The mast is the upright centre of a folding easel; a ledge and a top clamp slide along it. Heights start at the top edge of the rail that it stands on.

- Foot: that rail has a mortise 30.2 x 9 mm, 15 mm deep, with a screw hole from below.
- At 766.5 mm an 18 mm thick rail, 27 mm high, crosses behind. It is cut to 9 mm thickness over 30.2 mm. Faces are flush.
- On the back there, a steel bracket has screw holes at the crossing's centre and 25 and 41 mm above and below it, staggered 4.5 mm off the centre line. Its screws are 16 mm long and pass 2 mm of steel.
- At 706.5 mm an M5 bolt runs crosswise, 9 mm behind the front, through a link on each side. It can pull 590 N backward.
- The sliders have notches 30.8 mm wide and clamp front to back.
- A 1,000 mm canvas starts at 36 mm; a 25 mm high clamp sits above it.
- Carton 1,400 mm; 10,000 a year.

Sliders need one even section, so I use planed pine, 30 x 18 mm, all the way up. The canvas and clamp need 1,061 mm; I give 1,181.5 mm plus a 14 mm foot tenon, which still fits the carton.

The foot's tenon is 8.8 mm thick and full width, with a clearance hole through it and a pilot beyond, up the grain, for the screw. At the crossing I cut a notch 27.2 mm high and 9 mm deep in the back: half the thickness, with the steel bracket bridging it. Five 2.3 mm pilots take that bracket's screws; they stop 14.5 mm deep and the screws reach 14 mm, so no point comes through to the canvas.

The link bolt sets the strength. As a beam between the rails, the mast sees 590 N x 60 x 720 / 780 = 33 N m at the 5.5 mm hole. About 1,510 mm³ remains there, so the stress is 22 MPa.

The tip is rounded to 10 mm, and the edges to 3 mm.

CAD program (CadQuery, mm):

```python
"""Mast, lying along x with its front toward +z.

x = 0 is the top edge of the rail that it stands on; HEIGHT, LOWER_AT and UPPER_AT count from the easel's feet.
"""

import cadquery as cq

HEIGHT = 1500
W, T = 30, 18  # section of legs and mast; the rails are as thick
RAIL_H = 27
EDGE_R = 3
TIP_R = 10
LOWER_AT, UPPER_AT = 305, 1085  # centre lines of the rails
MAST_AT = LOWER_AT + RAIL_H / 2
MAST_L = HEIGHT - MAST_AT
FIT = 0.2  # play of the tenons and of the lap
TENON_T, TENON_L = 8.8, 14  # tenons are as wide as their rail or mast
MORTISE_DEEP = TENON_L + 1
LAP = T / 2  # mast and upper rail are halved into each other
BOLT_HOLE = 5.5
FRAME_HOLE, FRAME_PILOT, FRAME_PILOT_DEEP = 4.5, 2.8, 35  # the thread clears the tenon and bites behind the shoulder
PLATE_PILOT = 2.3
PLATE_PILOT_DEEP = 14.5
STAY_DROP = 60  # the links' bolt in the mast, below the pivot
PLATE_STAGGER, PLATE_NEAR, PLATE_FAR = 4.5, 25, 41  # two screws above the rail, two below and one through the lap
LAP_X = UPPER_AT - MAST_AT
MAST_BACK = cq.Plane(origin=(LAP_X, 0, -T / 2), xDir=(0, 1, 0), normal=(0, 0, -1))  # where the pivot bracket lies
PLATE_SCREWS = [(0, 0)] + [(side * x, side * y) for side in (-1, 1) for x, y in ((PLATE_STAGGER, PLATE_NEAR), (-PLATE_STAGGER, PLATE_FAR))]


def screw_room():
    """For a frame screw: a clearance hole through the tenon, and a pilot hole behind its shoulder at x = 0."""
    return (
        cq.Workplane("XY")
        .polyline([
            (-MORTISE_DEEP, 0),
            (-MORTISE_DEEP, FRAME_HOLE / 2),
            (0, FRAME_HOLE / 2),
            (0.3 * (FRAME_HOLE - FRAME_PILOT), FRAME_PILOT / 2),
            (FRAME_PILOT_DEEP, FRAME_PILOT / 2),
            (FRAME_PILOT_DEEP, 0),
        ])
        .close()
        .revolve(360, (0, 0, 0), (1, 0, 0))
    )


mast = (
    cq.Workplane("XY")
    .box(MAST_L, W, T, centered=(False, True, True))
    .faces(">X").edges("|Z").fillet(TIP_R)
    .faces("|Z").edges("not <X").fillet(EDGE_R)
)
tenon = cq.Workplane("XY", origin=(-TENON_L, 0, 0)).box(TENON_L, W, TENON_T, centered=(False, True, True))
lap = cq.Workplane(MAST_BACK).rect(W, RAIL_H + FIT).extrude(-LAP)
plate_pilots = cq.Workplane(MAST_BACK).pushPoints(PLATE_SCREWS).circle(PLATE_PILOT / 2).extrude(-PLATE_PILOT_DEEP)
stay_bolt = cq.Workplane("XZ").moveTo(LAP_X - STAY_DROP, 0).circle(BOLT_HOLE / 2).extrude(W, both=True)

result = mast.union(tenon).cut(screw_room()).cut(lap).cut(plate_pilots).cut(stay_bolt)
```
